- Hand-turned outlet ring of a pool robot. The owner sets it within ±40°, in 10° steps, to steer the jet.
- Datum: the hood's seat face on the jet's axis; distances run forward, in mm.
- Hood: spigot 71.2 diameter, 14 long. Nine V-notches below it, 1.5 deep, in the first 4.5. Forward of them its lower 90° is relieved to radius 34. Shoulders level with the axis, from radius 40 outward, reach 5 forward and can end the travel.
- End panel: 45° cone with a 78.6 hole, whose inner edge lies 6 forward. Only the half above the axis is there. It must keep the ring on.
- Inside: a jet deflector, 70.2 diameter and 20 deep, turns with the ring. Its three flaps, 1.8 thick, lie flush in the ring's face. Their pins are 3 behind it, two at ±28 and one 27.5 below the axis, and their ends must be covered.
- Room: 55 forward.
- Jet 5 N; pool water, sun, wet fingers.
- 60,000 a year.

Wet fingers need grip and a clear click, without loose springs. The ring is therefore one ASA moulding, 40.2 long, with 20 shallow flutes.

The click comes from a tongue cut into its underside, 16 wide and about 30 long. Its nose reaches 1 mm into a notch and must climb out by as much. With 1.6 mm from the tongue's middle to its farthest fibre, the strain is about 3 x 1.6 x 1 / 28² = 0.6 %, which ASA bears.

A flange over the upper 100° runs behind the panel's cone and keeps the ring on. Its two ends start 40° above the hood's shoulders, so they meet them at ±40°.

The face is 1.8 thick, like the flaps, and its opening follows their outline while it covers the pins' ends. The deflector is also ASA and is welded in behind it. A rib along the bore keys it in place. A small index on top points to the scale.

The model, in CadQuery:

```python
"""Nozzle ring. The origin is on the jet's axis in the ring's face, 41 forward of the hood's seat; z runs forward and y up.
SPIGOT_END, CONE_Y and RING_Y count from the robot's middle, 138 behind the seat."""

import math
import cadquery as cq

DRAFT = 1  # usual draft, degrees
RIB_DRAFT = 0.6
SKIN = 2.5  # the end panel's thickness
SPIGOT_R = 35.6
SPIGOT_END = 152
NOTCH_DEPTH = 1.5
CONE_R, CONE_Y = 39.3, 147.6
RING_Y, RING_L, RING_R, RING_TIP_R = 179, 40.2, 38.6, 37.4
RING_BORE, FLUTES = 35.2, 20
NOZZLE_TURN = 40
DOOR_R = 33.5
DOOR_T = 1.8
DOOR_HINGE = 28
DOOR_KNUCKLE = 28
TONGUE_HINGE, TONGUE_KNUCKLE, TONGUE_TOP, TONGUE_R = 27.5, 16, -2, 7.5
PIN_DEPTH = 3
DETENT_W, DETENT_ROOT, DETENT_R, DETENT_NOSE_R = 16, 10, 37.25, 1.5  # a springy tongue in the ring's underside


def tan(angle):
    return math.tan(math.radians(angle))


def polar(r, angle):
    return r * math.cos(math.radians(angle)), r * math.sin(math.radians(angle))


def turned(*points, arc=360):
    """An outline of (radius, z), turned about Z."""
    return cq.Workplane("XZ").polyline(points).close().revolve(arc, (0, 0, 0), (0, 1, 0))


def post(d, z0, z1, draft=DRAFT):
    """A round post, d across at z0, that narrows toward z1."""
    return turned((0, z0), (d / 2, z0), (d / 2 - abs(z1 - z0) * tan(draft), z1), (0, z1))


def block(w, l, z0, z1, draft=DRAFT):
    """A block, w by l at z0, that narrows toward z1 (or widens, with a negative draft)."""
    if draft < 0:
        grow = abs(z1 - z0) * tan(-draft)
        return block(w + 2 * grow, l + 2 * grow, z1, z0, -draft)
    plane = cq.Plane((0, 0, z0), (1, 0, 0), (0, 0, 1 if z1 > z0 else -1))
    return cq.Workplane(plane).rect(w, l).extrude(abs(z1 - z0), taper=draft)


KNUCKLES = (DOOR_KNUCKLE, DOOR_KNUCKLE, TONGUE_KNUCKLE)
DOOR_HINGES = [cq.Location((0, 0, -PIN_DEPTH), (0, 0, 1), turn) * cq.Location((reach, 0, 0))  # x outward, y along the pin
               for turn, reach in ((0, DOOR_HINGE), (180, DOOR_HINGE), (270, TONGUE_HINGE))]
DETENT_TIP = SPIGOT_R - NOTCH_DEPTH + 0.5
RING_STEP = SPIGOT_END + 0.2 - RING_Y


def tongue_foot(top):
    """The tongue's flared lower part, from y = top down."""
    x, y = polar(TONGUE_R, 16)
    shoulder = TONGUE_TOP - TONGUE_R + y
    neck = x + (shoulder - top) * tan(16)
    foot = x + (shoulder + 40) * tan(16)
    return (cq.Workplane("XY")
            .polyline([(-neck, top), (-foot, -40), (foot, -40), (neck, top)]).close()
            .extrude(-DOOR_T))


def ring_mouth():
    """The flaps lie flush in this opening. The face round it covers their pins."""
    swing = 1.6  # from a pin to the opening's edge
    width = 2 * DOOR_R + 0.8
    mouth = (cq.Workplane("XY").slot2D(swing + width, width).extrude(-DOOR_T)
             .intersect(cq.Workplane("XY").rect(2 * (DOOR_HINGE - swing), 80).extrude(-DOOR_T))
             .cut(tongue_foot(swing - TONGUE_HINGE)))
    for hinge, length in zip(DOOR_HINGES, KNUCKLES):
        pocket = block(2 * PIN_DEPTH + 0.6, length + 0.6, PIN_DEPTH - DOOR_T, PIN_DEPTH, 0)
        mouth = mouth.union(cq.Workplane(obj=pocket.val().moved(hinge)))
    return mouth


def detent_rib():
    """Along the ring's bore: at the back it is the detent's nose, and in front the deflector's key."""
    return post(2 * DETENT_NOSE_R, -RING_L, -DOOR_T, -0.5).translate((0, -DETENT_TIP - DETENT_NOSE_R, 0))


def round_detent():
    """The room beside the detent's tongue, and behind it."""
    tongue = post(2 * DETENT_R, -DETENT_ROOT, -RING_L, 0.5).intersect(
        block(DETENT_W, 90, -DETENT_ROOT, -RING_L, RIB_DRAFT))
    return block(DETENT_W + 2, 8, -DETENT_ROOT, -RING_L, -3).translate((0, -RING_R + 2, 0)).cut(tongue)


def make_nozzle_ring():
    lip = CONE_Y - SKIN * math.sqrt(2) - 0.3 - RING_Y
    ring = turned((SPIGOT_R + 0.7, -RING_L), (RING_R, -RING_L), (RING_TIP_R, -0.8), (RING_TIP_R - 0.8, 0), (0, 0), (0, -DOOR_T),
                  (RING_BORE, -DOOR_T), (RING_BORE + 0.3, RING_STEP + 0.4), (SPIGOT_R + 0.15, RING_STEP), (SPIGOT_R + 0.3, -RING_L + 0.5))
    ring = ring.union(detent_rib().intersect(post(2 * RING_TIP_R - 1.6, -RING_L, 0, 0)))
    ring = ring.cut(round_detent())
    # this flange runs behind the panel's cone; its ends meet the hood at the ends of the scale
    flange = turned((RING_R - 1, -RING_L), (CONE_R + 3.2, -RING_L), (CONE_R + 3.2, lip - 3.2),
                    (RING_R - 1, lip + CONE_R - RING_R + 1), arc=180 - 2 * NOZZLE_TURN)
    ring = ring.union(flange.rotate((0, 0, 0), (0, 0, 1), NOZZLE_TURN))
    # shallow flutes for the fingers
    flute = post(18.4, 0, -27, RIB_DRAFT).rotate((0, 0, 0), (0, 1, 0), -1.7).translate((0, 0, 1)).val()
    ring = ring.cut(cq.Workplane("XY")
                    .polarArray(RING_TIP_R + 8.7, 180 / FLUTES, 360, FLUTES)
                    .eachpoint(lambda loc: flute.moved(loc)))
    ring = ring.union(block(1.6, 1.8, -RING_L + 3, -RING_L + 14).translate((0, RING_R - 0.5, 0)))  # the index for the scale
    return ring.cut(ring_mouth())


result = make_nozzle_ring()
```
